Under a tracked field machine, a drive motor and its cable hang close to the soil between two track frames. This part shields them from stones and clods. It doesn't have to carry the machine.

Heights are from the soil, distances from the undercarriage's middle:
- Inner support: a 100 mm wide beam, centre at 300 mm, underside at 170 mm
- Outer support: a 60 mm wide bar, centre at 960 mm, underside at 190 mm
- Both have M8 threads from below, 180 mm either side of the centre line
- Motor: 150 mm diameter, lying crosswise, axis at 756 mm and 195 mm high
- Track frames: inner faces 259 mm either side of the centre line
- Ground clearance: at least 95 mm
- It comes off for motor service, by one person
- 8 a year

The motor's underside is at 120 mm and the clearance limit at 95 mm, so the shield has to be thin and pass close below. I bend it from 4 mm S355. Its top lies at 112 mm, 8 mm under the motor, and its underside at 108 mm.

From the inner beam it slopes down gently over 200 mm, runs flat from 560 to 840 mm, and climbs to the outer bar at about 44°.

The blank is laser-cut with its two 9 mm holes and two slots, and four bends on a press brake finish it. A welded tray would need more parts for the same path.

M8 bolts in four round 9 mm holes would leave 1 mm of play over the 660 mm between the supports, but 1° of error in the steep slope shifts the outer pair by 78 x 0.0175 = 1.4 mm, and the welded supports add their own error. So the two outer holes are slots of 9 x 15 mm, long side from beam to bar, with washers under the bolt heads. That allows 4 mm either way: 3.5 mm in the slots and 0.5 mm in the inner holes.

At 440 mm wide it clears each track frame by 39 mm, so mud can fall out at the sides. It weighs about 10.6 kg, and four bolts release it.

CAD program (CadQuery, mm):

```python
"""Skid plate. It passes under a track motor and its lead, from the axle beam to the bumper bar."""

import cadquery as cq

Z = cq.Vector(0, 0, 1)
CLEAR = {3: 3.4, 4: 4.5, 5: 5.5, 6: 6.6, 8: 9, 10: 11, 12: 13.5, 16: 17.5, 20: 22}  # clearance holes by thread


def box(w, h, wall):
    return {"type": "box", "w": w, "h": h, "wall": wall, "r": 2 * wall}


def row(count, pitch, middle=0):
    return [middle + (k - (count - 1) / 2) * pitch for k in range(count)]


AXLE_BEAM = box(100, 100, 5)
AXLE_BEAM_Y = 300
AXLE_BEAM_TOP = 270
BUMPER_TUBE = box(60, 60, 4)
BUMPER_Y = 960
BUMPER_BAR_L = 440
BUMPER_BOLTS = row(2, 360)
BUMPER_Z = AXLE_BEAM_TOP - AXLE_BEAM["h"] / 2
SKID_T = 4
SKID_SLOT_L = 15  # the outer holes are slots, for the errors of bends and welded supports
SKID_Z = 112


def folded(points, thickness, radius, side, width):
    """A bent sheet, centred across x: (y, z) points run along one face of the sheet, from corner to corner, and the metal lies to the left (1) or right (-1) of them."""
    points = [cq.Vector(*p) for p in points]
    ways = [(b - a).normalized() for a, b in zip(points, points[1:])]
    across = [Z.cross(way) * (side * thickness) for way in ways]
    other = [points[0] + across[0]]
    other += [
        p + (a + b) * (1 / (1 + u.dot(v)))
        for p, a, b, u, v in zip(points[1:], across, across[1:], ways, ways[1:])
    ]
    other += [points[-1] + across[-1]]
    outline = [(p.x, p.y) for p in points + other[::-1]]
    sheet = cq.Workplane("YZ", origin=(-width / 2, 0, 0)).polyline(outline).close().extrude(width)
    for p, q, u, v in zip(points[1:], other[1:], ways, ways[1:]):
        inner, outer = (q, p) if u.cross(v).z * side > 0 else (p, q)
        for corner, r in ((inner, radius), (outer, radius + thickness)):
            sheet = sheet.edges(cq.selectors.NearestToPointSelector((0, corner.x, corner.y))).fillet(r)
    return sheet


SKID_SEATS = [(AXLE_BEAM_Y, AXLE_BEAM_TOP - AXLE_BEAM["h"]), (BUMPER_Y, BUMPER_Z - BUMPER_TUBE["h"] / 2)]

(y0, z0), (y1, z1) = SKID_SEATS
path = [(y0 - 40, z0), (y0 + 60, z0), (560, SKID_Z), (840, SKID_Z), (y1 - 40, z1), (y1 + 25, z1)]
plate = folded(path, SKID_T, 1.5 * SKID_T, -1, BUMPER_BAR_L)

holes = (
    cq.Workplane("XY", origin=(0, 0, z0 - SKID_T))
    .pushPoints([(x, y0) for x in BUMPER_BOLTS])
    .circle(CLEAR[8] / 2)
    .extrude(SKID_T)
)
# long side from beam to bar, with washers under the bolt heads
slots = (
    cq.Workplane("XY", origin=(0, 0, z1 - SKID_T))
    .pushPoints([(x, y1) for x in BUMPER_BOLTS])
    .slot2D(SKID_SLOT_L, CLEAR[8], 90)
    .extrude(SKID_T)
)

result = plate.cut(holes).cut(slots)
```
